A survey camera hangs from a flat plate, which is itself carried at four corners by leaning wire-rope isolators. A small link is needed at each corner between plate and isolator. Measure r outward from the aircraft's vertical axis and z up from the plate's underside.

- Plate: 1.52 mm aluminium, 12 mm wide at its tip, which ends at r 98 mm. It has 3.2 mm holes at r 81 and 93 mm for 2.9 x 9.5 mm tapping screws from above.
- Isolator: a 13 mm square pad, tapped M3, its face centred at r 116.0 and z +5.0 mm. The face looks outward and down at 45°.
- Load: 5 N a corner in a 3 g landing, and constant vibration.
- 320 a year.

The link has to turn a level joint into one at 45°, in a piece less than 50 mm long. Printing it in PA12 gives that angle directly, with no bending and no tool.

A level foot, 12 mm wide like the plate's tip, lies under the plate. It is 8.3 mm deep because the tapping screws reach 8.0 mm into it, in 2.3 mm pilot holes. Two screws in line stop it from turning.

Beyond the plate's tip the foot runs into a 5 mm leaf that leans outward and up at 45°. It lies flat on the isolator's pad and has a 3.4 mm hole for the M3 screw, put in from outside.

The load is small. At the outer screw, 5 N x 23 mm on a 12 x 8.3 mm section gives about 1 MPa, so the screws set the size and not the strength.

The model, in CadQuery:

```python
"""Cradle ear. x is the brief's r, but z starts at the height of the isolator's centre: the plate's underside is at z = -11."""

import math

import cadquery as cq

M3_CLEAR = 3.4
PILOT = 2.3
ISOLATOR_R = 110
ISOLATOR_Z = 233
ISOLATOR_H = 17
ISOLATOR_TILT = 45
CRADLE_Z, EAR_H, EAR_W, EAR_T, EAR_SCREWS = 222, 8.3, 12, 5, (81, 93)
tilt = math.radians(ISOLATOR_TILT)
ISOLATOR_SEAT = cq.Plane(
    origin=(ISOLATOR_R, 0, 0),
    xDir=(math.cos(tilt), 0, math.sin(tilt)),
    normal=(-math.sin(tilt), 0, math.cos(tilt)),
)  # its z points up and inward


def on_isolator(across, along):
    """Radius and height over the isolator's centre of a point in its own leaning frame."""
    point = ISOLATOR_SEAT.toWorldCoords((across, 0, along))
    return point.x, point.z


top, seat = CRADLE_Z - ISOLATOR_Z, -ISOLATOR_H / 2
heel = lambda depth, z: (on_isolator(0, seat - depth)[0] + z - on_isolator(0, seat - depth)[1], z)
ear = (
    cq.Workplane("XZ")
    .polyline([
        (EAR_SCREWS[0] - 5, top),
        (EAR_SCREWS[0] - 5, top - EAR_H),
        heel(EAR_T, top - EAR_H),
        on_isolator(7, seat - EAR_T),
        on_isolator(7, seat),
        heel(0, top),
    ])
    .close()
    .extrude(EAR_W / 2, both=True)
    .copyWorkplane(cq.Workplane(ISOLATOR_SEAT).workplane(offset=seat))
    .pushPoints([(0, 0)])
    .hole(M3_CLEAR, 1.5 * EAR_T)
    .copyWorkplane(cq.Workplane("XY", origin=(0, 0, top)))
    .pushPoints([(r, 0) for r in EAR_SCREWS])
    .hole(PILOT, EAR_H)
)

result = ear
```
